Please fill the inside of a motor arm so that its two thin side plates cannot buckle. There are twelve arms.

The plates are 1.2 mm aluminium with their inner faces 20 mm apart, and will be bonded to your part. Coordinates are s outward from the rotor axis and z up from the motor plate's top. A root block ends at s 132 and a foot block begins at s 716. Eight spacers, 7.5 mm in diameter, cross the gap at (175, 58), (175, −17), (320, 51), (320, −17), (470, 32), (470, −20), (615, −1) and (615, −37). They hold the plates apart when riveted.

Bending puts up to 40 MPa of compression in the plates' lower edge, which lies at z −28 near the root. Every gram flies, and it stays dry.

The part only has to hold two skins flat, so rigid foam is enough: 60 kg/m³, routed from 20 mm sheet. It must not be laser cut: the usual foam of this weight is PVC, which then gives off hydrogen chloride. One core weighs about 30 g.

With a foam modulus near 60 MPa and a shear modulus near 20 MPa, bonded skins wrinkle at about 0.5 × (71,000 × 60 × 20)^⅓ = 220 MPa, far above the 40 MPa here. The plates' lower edge overhangs the core by 17 mm near the root. That free strip buckles first, at about 0.39 × 71,000 × (1.2 / 17)² = 138 MPa, still over three times the 40 MPa. Without the core, a strip of plate between spacers 145 mm apart would buckle at 4 to 16 MPa.

The outline runs between the two rows of spacers, so it needs no holes and drops in before riveting. It clears them by 0.6 mm at the tightest, at (320, −17). It tapers with the arm, from 64 mm high at s 140 to 15 mm at s 700. That leaves 8 mm to the root block and 16 mm to the foot. The spacers take the rivets' squeeze, so the foam is not crushed.

The part in CadQuery (millimetres):

```python
"""Arm core, drawn flat: x is the brief's s, y is its z, and the thickness runs along z."""

import math
import cadquery as cq

ARM_GAP = 20
ARM_CORE = [(140, -11, 5), (470, -14, 500), (700, -41, 5), (700, -26, 5), (470, 26, 500), (320, 45, 500), (140, 53, 5)]  # keeps the plates from buckling


def rounded(corners):
    """Closed outline of lines and arcs through corners (u, v, radius)."""
    ends = []
    for before, (u, v, radius), after in zip([corners[-1], *corners], corners, [*corners[1:], corners[0]]):
        at = cq.Vector(u, v)
        a = (cq.Vector(*before[:2]) - at).normalized()
        b = (cq.Vector(*after[:2]) - at).normalized()
        half = a.getAngle(b) / 2
        reach = radius / math.tan(half)
        ends.append((at + a * reach, at + (a + b).normalized() * (radius / math.sin(half) - radius), at + b * reach))

    last = ends[-1][2]
    outline = cq.Workplane("XY").moveTo(last.x, last.y)
    for start, middle, end in ends:
        outline = outline.lineTo(start.x, start.y).threePointArc((middle.x, middle.y), (end.x, end.y))
    return outline.close()


def make_arm_core():
    return rounded(ARM_CORE).extrude(ARM_GAP)


result = make_arm_core()
```
